Design the rear half of the inner frame of a battery corkscrew, 300,000 a year; it meets the front half on the centre plane, where that half has screw pilots 15.9 mm either side at heights 32 and 85.5 mm, all heights counting from the outer tube's lower edge. It holds a gearbox 29.6 mm across (43.5 to 69.7) with side tabs 12 mm wide and 4 mm thick under 43.5, a motor 24.2 mm across up to 100.2, and a battery floor 2.5 mm thick, top at 110.1, with 6 mm tabs; all tabs reach 19.3 mm from the axis. Four AA cells fill a 35.7 mm circle above. The tube, bored 39.3 mm at 57 and 41.2 mm at its top (163.5), has a rear rib 1.6 mm wide from 38 to 57, reaching in to radius 18.2, that takes 2.2 N m. From below a sleeve closes the tube up to 24.5; to line up its screw holes it has a lug at the back, 1.6 mm wide, between radii 16.8 and 19.6, that rises to 31.5. The lid has a lug for each half, 6 × 1.6 mm, reaching radius 19.1, its top at 162.1; this half's turns 26° clockwise seen from above, from 13° before the middle of the back to 13° past it, and must click.

Everything here can face one pull, so I mould this half in ABS in an open-and-shut tool. It is a shell 39 mm across with 1.5 mm walls, widening near the top to fit the tube and ending in a rim over the tube's edge.

Notches on the parting plane key the side tabs of gearbox and floor, and a slot in the back takes the floor's rear tab. Two ribs 1 mm wide cradle gearbox and motor; they step in above the gearbox, which shuts it in lengthwise. Another rib stands between the cells.

A slot 1.8 mm wide, open below, takes the tube's rib: 2.2 N m / 18.9 mm = 116 N. The sleeve's lug comes up into the same slot. Four screw wells of 4.5 mm end on 2.5 mm floors with 2.4 mm holes, so short screws reach the front half.

For the lid there is a bayonet slot with a ramped roof. Its floor holds an arm 1.7 mm thick, cut free by 1 mm slits, with a bump 0.7 mm high that clicks behind the lug.

CAD program (CadQuery, mm):

```python
"""Rear chassis."""

import math
import cadquery as cq

DRAFT, PLAY, WALL = 0.5, 0.2, 1.5
SLOPE = math.tan(math.radians(DRAFT))
BODY_R, BODY_L = 22.5, 163.5
BORE_TOP = 20.6
WAIST_Z = 57
KEY_W = 1.6
ROCKER_Z = 85.5
STAGES = 3
GEAR_Z = 45.5
STAGE_H = 7
CASE_R = 14.8
COVER_T = 3.2
PLUG_H = 2
TAB_W = 12
TAB_T = 4
NOSE_Z = GEAR_Z - PLUG_H
MOTOR_R = 12.1
MOTOR_L = 30.5
COVER_Z = GEAR_Z + STAGES * STAGE_H
MOTOR_Z = COVER_Z + COVER_T
RIM_R = 21.3
RIM_H = 1.3
RIM_GAP = 0.4
RIM_CHAMFER = 0.8
CAP_GAP = 0.3
CHASSIS_Z, CHASSIS_R, BAND_Z, CRADLE_AT, BOSS_AT, BOSS_LOW, BOSS_FLOOR = 26.5, 19.5, 156, 5.5, 15.9, 32, 2.5
LUG_W = 6
LUG_T = 1.6
LUG_R = 19.1
LUG_DROP = 3.4
CAP_TURN = 26
DETENT_L, DETENT_T, DETENT_H, DETENT_FOOT, SLIT = 10, 1.7, 0.7, 1.2, 1  # a bump on a springy arm clicks up behind each lug
BAY_R, RIM_Z = CHASSIS_R - WALL, BODY_L + RIM_GAP
CAP_Z = RIM_Z + RIM_H + CAP_GAP
SLOT_Z = CAP_Z - LUG_DROP - LUG_T - CAP_GAP
BOSSES = [(x, z) for z in (BOSS_LOW, ROCKER_Z) for x in (-BOSS_AT, BOSS_AT)]
CELL_L = 50.3
FLOOR_T = 2.5
FLOOR_TAB = 6
STUD_HEAD_T = 0.6
COIL_L = 4.2
BRIDGE_T = 0.3
FLOOR_Z = CAP_Z - BRIDGE_T - CELL_L - COIL_L - STUD_HEAD_T


def chassis_skin():
    band, rim = BORE_TOP - PLAY, RIM_Z + RIM_H
    skin = (
        cq.Workplane("XZ")
        .polyline([
            (0, CHASSIS_Z), (CHASSIS_R, CHASSIS_Z), (CHASSIS_R, BAND_Z - 3), (band, BAND_Z), (band, RIM_Z), (RIM_R, RIM_Z),
            (RIM_R, rim - RIM_CHAMFER), (RIM_R - RIM_CHAMFER, rim), (0, rim),
        ])
        .close()
        .revolve(360, (0, 0, 0), (0, 1, 0))
    )
    rise = 1.2 * SLOPE * BODY_R  # draft on both ends
    half_space = (
        cq.Workplane("YZ")
        .polyline([(0, CHASSIS_Z), (BODY_R, CHASSIS_Z + rise), (BODY_R, rim - rise), (0, rim)])
        .close()
        .extrude(BODY_R, both=True)
    )
    return skin.intersect(half_space)


def chassis_room():
    # ribs that cradle the drive, and one between the cells
    flare = 2 * BAY_R * math.tan(math.radians(1))
    cradle_h = MOTOR_Z + MOTOR_L - GEAR_Z - 4
    divider_h = BAND_Z - FLOOR_Z - 4
    rib_plane = cq.Workplane("XZ", origin=(0, 10.5 + BAY_R, 0))
    cradles = (
        rib_plane
        .pushPoints([(x, GEAR_Z + 2 + cradle_h / 2) for x in (-CRADLE_AT, CRADLE_AT)])
        .rect(1 + flare, cradle_h + flare)
        .extrude(BAY_R, taper=1)
    )
    divider = (
        rib_plane
        .center(0, FLOOR_Z + 1 + divider_h / 2)
        .rect(1 + flare, divider_h + flare)
        .extrude(BAY_R, taper=1)
    )
    # screw bosses
    bosses = (
        cq.Workplane("XZ", origin=(0, BAY_R, 0))
        .pushPoints(BOSSES)
        .circle(3.4 + BAY_R * SLOPE)
        .extrude(BAY_R, taper=DRAFT)
    )
    gearbox = cq.Workplane("XY", origin=(0, 0, NOSE_Z)).circle(CASE_R + 0.1).extrude(MOTOR_Z + 0.1 - NOSE_Z)
    motor = cq.Workplane("XY", origin=(0, 0, NOSE_Z)).circle(MOTOR_R + 0.1).extrude(MOTOR_Z + MOTOR_L - NOSE_Z)
    return (
        cq.Workplane("XY").circle(BAY_R).extrude(CAP_Z)
        .cut(cradles)
        .cut(divider)
        .cut(bosses)
        .union(gearbox)
        .union(motor)
    )


def chassis_half():
    """The half shell with its ribs, bosses, notches and bayonet slot."""
    lug_top = CAP_Z - LUG_DROP
    half = chassis_skin().cut(chassis_room())
    for z, width, thickness in ((NOSE_Z, TAB_W, TAB_T), (FLOOR_Z, FLOOR_TAB, FLOOR_T)):  # notches for the tabs of gearbox and bay floor
        half = half.cut(
            cq.Workplane("XY", origin=(0, 0, z - thickness))
            .box(2 * BODY_R, width + 0.1, thickness + 0.1, centered=(True, True, False))
        )
    run, gate = LUG_R * math.sin(math.radians(CAP_TURN / 2)) + LUG_W / 2, -0.8
    # bayonet slot with a ramp to its roof, its way in under the rim, and the detent in its floor
    slot = (
        cq.Workplane("XZ")
        .polyline([
            (-run - PLAY, SLOT_Z),
            (-DETENT_FOOT - SLIT, SLOT_Z),
            (-DETENT_FOOT - SLIT, SLOT_Z - DETENT_T - SLIT),
            (DETENT_L, SLOT_Z - DETENT_T - SLIT),
            (DETENT_L, SLOT_Z - DETENT_T),
            (-DETENT_FOOT, SLOT_Z - DETENT_T),
            (-DETENT_FOOT, SLOT_Z),
            (-DETENT_FOOT + DETENT_H / math.tan(math.radians(35)), SLOT_Z + DETENT_H),
            (DETENT_FOOT - DETENT_H / math.tan(math.radians(45)), SLOT_Z + DETENT_H),
            (DETENT_FOOT, SLOT_Z),
            (DETENT_L, SLOT_Z),
            (DETENT_L, SLOT_Z + SLIT),
            (run, SLOT_Z + SLIT),
            (run, lug_top),
            (DETENT_FOOT, lug_top),
            (gate, lug_top + 0.6),
            (gate, RIM_Z),
            (-run - PLAY, RIM_Z),
        ])
        .close()
        .extrude(-BODY_R)
    )
    way_in = (
        cq.Workplane("XY", origin=(0, 0, RIM_Z))
        .polyline([(gate, 0), (gate, BODY_R), (-run - PLAY, BODY_R), (-run - PLAY, 0)])
        .close()
        .extrude(RIM_H)
        .intersect(cq.Workplane("XY", origin=(0, 0, RIM_Z)).circle(LUG_R + PLAY).extrude(RIM_H))
    )
    return half.cut(slot).cut(way_in)


def screw_wells():
    return (
        cq.Workplane("XZ", origin=(0, BOSS_FLOOR + BAY_R, 0))
        .pushPoints(BOSSES)
        .circle(2.25 + BAY_R * SLOPE)
        .extrude(BAY_R, taper=DRAFT)
    )


rear = chassis_half().cut(screw_wells())
rear = rear.cut(cq.Workplane("XZ").pushPoints(BOSSES).circle(1.2).extrude(-BOSS_FLOOR))
rear = rear.cut(  # slot for the body's key
    cq.Workplane("XY", origin=(0, CHASSIS_R, 0))
    .box(KEY_W + PLAY, 5, WAIST_Z + 0.5, centered=(True, True, False))
)
rear = rear.cut(
    cq.Workplane("XY", origin=(0, CHASSIS_R, FLOOR_Z - FLOOR_T))
    .box(FLOOR_TAB + 0.1, 5, FLOOR_T + 0.1, centered=(True, True, False))
)

result = rear
```
